Under a small tracked carrier, two steel tubes run lengthwise, one above the other. Both are 30 mm square with 3 mm corner radii, and the clear gap between them is 12 mm. The lower one carries the wheel axles; the upper one hangs from the frame at five stations, 184 mm apart. At each station something must join the two tubes permanently.

Take the underside of the gap as datum; it is 110 mm above the ground. In a turn on concrete the ground pushes each station sideways with 263 N. One station may also have to take the whole 1,900 N that rests on its side of the machine. Mud and water reach everything here. Ten go into a machine, 400 a year.

This is a packing block that must also resist tipping. I saw it from 20 × 12 mm flat bar in S235, 30 mm long, and weld it between the tubes. The bar's 12 mm thickness fills the gap as rolled, so two saw cuts finish the piece.

The 20 mm width lies across the tubes. Their flats are 24 mm wide between the corner radii, so the block sits wholly on the flat and leaves a ledge on both sides for a fillet weld.

The side push acts 122 mm below the block's top: 263 × 122 = 32 N m. On a section 30 mm long and 20 mm wide (2,000 mm³) that is 16 MPa. The 1,900 N load adds 1,900 / 600 = 3 MPa. Both are small for this steel.

The model, in FreeCAD:

```python
"""Beam spacer, drawn standing on a sawn end: x runs across the tubes, y up and z along them. The underside of the gap is at y = -6."""

import FreeCAD as App
import Part
from FreeCAD import Vector

BEAM = 30
BEAM_GAP = 12
STRIP_W = 20

result = Part.makeBox(STRIP_W, BEAM_GAP, BEAM, Vector(-STRIP_W / 2, -BEAM_GAP / 2, 0))
Part.show(result)
```
